The moving valve of a radiator cap needs a carrier for its rubber gasket. Depths are from the face behind the gasket, measured away from the radiator.

- Neck bore: 30 mm; coolant must pass round the part.
- Gasket: 27 mm across, with a central boss on its back 10.8 mm wide and 0.8 mm deep, its flank opening at 45°. A 5.1 mm tube passes through its centre.
- Spring: 13.3 mm bore, 16.5 mm outside, bearing at a depth of 0.5 mm with up to 57 N. It needs centring.
- Fixed guide flange: 27 mm across, 0.5 mm thick, far face at 4.95 mm. The part slides over it, at least 3 mm toward it, and must not come off under 90 N (the spring and a tug by hand).
- The flange stands on a wall 19 mm across. Outside that wall, nothing else lies within 11 mm of depth.
- Hot glycol coolant. 500,000 a year.

The carrier is a shallow cup of 304 stainless, 0.5 mm, drawn, restruck to flatten the floor, and pierced. At 28.5 mm outside it leaves 69 mm² round it in the neck. Its 27.5 mm bore runs on the flange with 0.25 mm a side.

The floor has a sink 0.8 mm deep with a 45° wall. One side locates the gasket's boss; the other stands inside the spring's bore and centres it. The tube passes through a 5.5 mm hole.

The skirt is 7.3 mm high, which leaves metal beyond the flange for six indents. They are pushed in after the cup is over the flange, because before that they would bar its way. Their faces stand 5.0 mm deep and overlap the flange by 0.65 mm, still 0.4 mm with the cup fully to one side. Each holds 90 / 6 = 15 N.

The part in CadQuery (millimetres):

```python
"""Valve cup. The indents catch the guide flange and keep the spring preloaded while the cap is off.

The gasket's side is up: the face behind the gasket lies at z = CUP_T, and depth runs down from there.
"""

import math

import cadquery as cq

CUP_T = 0.5
CUP_D = 28.5
CUP_H = 7.3
INDENTS, INDENT_AT, INDENT_H = 6, 9, 2.3
INDENT_FOOT, INDENT_TOP = (0.1, 3.4), (0.9, 2.6)  # depth and width
SINK_D, SINK_H = 11.2, 0.8  # its 45 degree wall centres the spring and the gasket
EYELET_HOLE = 5.5
DRAW_R = 2.5  # middle radius of a drawn bend, in thicknesses


def pressing():
    """The drawn cup without its indents: sheet of thickness CUP_T turned about z, with round bends."""
    rim = CUP_T - CUP_H
    miter = CUP_T / 2 * math.tan(math.radians(22.5))
    tight, wide = (DRAW_R - 0.5) * CUP_T, (DRAW_R + 0.5) * CUP_T
    # r, z and bend radius of each corner
    outline = [
        (EYELET_HOLE / 2, CUP_T - SINK_H, 0),
        (SINK_D / 2 - miter, CUP_T - SINK_H, tight),
        (SINK_D / 2 + SINK_H - miter, CUP_T, wide),
        (CUP_D / 2, CUP_T, wide),
        (CUP_D / 2, rim, 0),
        (CUP_D / 2 - CUP_T, rim, 0),
        (CUP_D / 2 - CUP_T, 0, tight),
        (SINK_D / 2 + SINK_H + miter, 0, tight),
        (SINK_D / 2 + miter, -SINK_H, wide),
        (EYELET_HOLE / 2, -SINK_H, 0),
    ]
    points = [(r, z) for r, z, _ in outline]
    profile = cq.Sketch().polygon(points + points[:1])
    for r, z, bend in outline:
        if bend:
            corner = cq.selectors.NearestToPointSelector((r, z, 0))
            profile = profile.reset().vertices(corner).fillet(bend)
    return cq.Workplane("XZ").placeSketch(profile.reset()).revolve(360, (0, 0, 0), (0, 1, 0))


def indent(inset):
    """A wedge that leans in from the cup's rim: the lancing punch, or with an inset the metal that it pushes ahead."""
    rim, outside = CUP_T - CUP_H, CUP_D / 2 + CUP_T
    foot, top = (
        (CUP_T + depth + inset, width + 2 * inset) for depth, width in (INDENT_FOOT, INDENT_TOP)
    )
    return (
        cq.Workplane("XY", origin=(outside, 0, rim))
        .moveTo(-foot[0] / 2, 0)
        .rect(*foot)
        .workplane(offset=INDENT_H)
        .moveTo(-top[0] / 2, 0)
        .rect(*top)
        .loft()
    )


indented = True

cup = pressing()
if indented:
    metal, punch = indent(CUP_T), indent(0)
    for i in range(INDENTS):
        angle = INDENT_AT + i * 360 / INDENTS
        cup = cup.union(metal.rotate((0, 0, 0), (0, 0, 1), angle))
        cup = cup.cut(punch.rotate((0, 0, 0), (0, 0, 1), angle))
    cup = cup.intersect(cq.Workplane("XY").cylinder(2 * CUP_H, CUP_D / 2))

result = cup
```
